When a linear axis creeps to the end of its travel, a polyurethane buffer pushes on a thin end cover with up to 620 N. This part stands behind the cover and leads that push into the head's side wall. The wall's inner face has an M4 thread 15 mm from the wall's end and a 4 mm dowel 25 mm from it, on one line along the push; the dowel stands out 4 mm. The cover lies flat on the wall's end and, where the buffer lands, reaches 15 mm off the wall. The buffer is 8 mm across, centred 12 mm off the wall and 3 mm below that line, and the moving beam passes 17 mm off the wall. The shop needs 1,600 a year.

The push lands 12 mm off the wall, so the part must resist both sliding and tipping. I make it a block 30 x 14 x 13 mm, milled from 6061 flat bar in two set-ups and anodised.

Its end lies flush with the wall's end and touches the cover. The dowel takes the slide: 620 N on 12.6 mm² is 49 MPa. Tipping is 620 × 12 = 7.4 N m about the far end, 15 mm from the screw, so the M4 holds 500 N. Its head sinks 6 mm and leaves 7 mm beneath.

At 13 mm thick the block stays 4 mm clear of the beam. It backs 5 of the buffer's 8 mm, and the cover bridges another 2 mm.

The dowel hole is a slip fit, 5 mm deep, so the block can be lifted off.

CAD program (CadQuery, mm):

```python
"""Stop block. Lies on a wall's inner face at z = 0; its +x end backs the cover where a buffer lands."""

import cadquery as cq

CLEARANCE = {3: 3.4, 4: 4.5, 5: 5.5, 8: 9, 12: 13.5}
COUNTERBORE = {3: 6.5, 4: 8, 5: 9.5, 8: 14, 12: 20}
REAM_STOCK, REAM_RUN_OUT = 0.2, 1
EDGE = 0.4  # broken edges
EASY = 0.02
DOWEL, DOWEL_L = 4, 10
STOP_L, STOP_H, STOP_T = 30, 14, 13  # blocks behind the covers, which take the buffers' blow
STOP_DOWEL_BACK = 10
STOP_SINK = 6
STOP_SCREW, STOP_DOWEL = (0, 0, STOP_T), (-STOP_DOWEL_BACK, 0, 0)


def reamed_hole(part, face, point, d, depth):
    return (
        part.faces(face)
        .workplane(origin=point)
        .cskHole(d, d + 2 * EDGE, 90, depth)
        .faces(face)
        .workplane(origin=point)
        .hole(round(d) - REAM_STOCK, depth + REAM_RUN_OUT)
    )


stop = (
    cq.Workplane("XY")
    .box(STOP_L, STOP_H, STOP_T, centered=(True, True, False))
    .faces("|Z")
    .edges()
    .chamfer(EDGE)
    .faces(">Z")
    .workplane(origin=STOP_SCREW)
    .cboreHole(CLEARANCE[4], COUNTERBORE[4], STOP_SINK)
)
stop = reamed_hole(stop, "<Z", STOP_DOWEL, DOWEL + EASY, DOWEL_L / 2)

result = stop
```
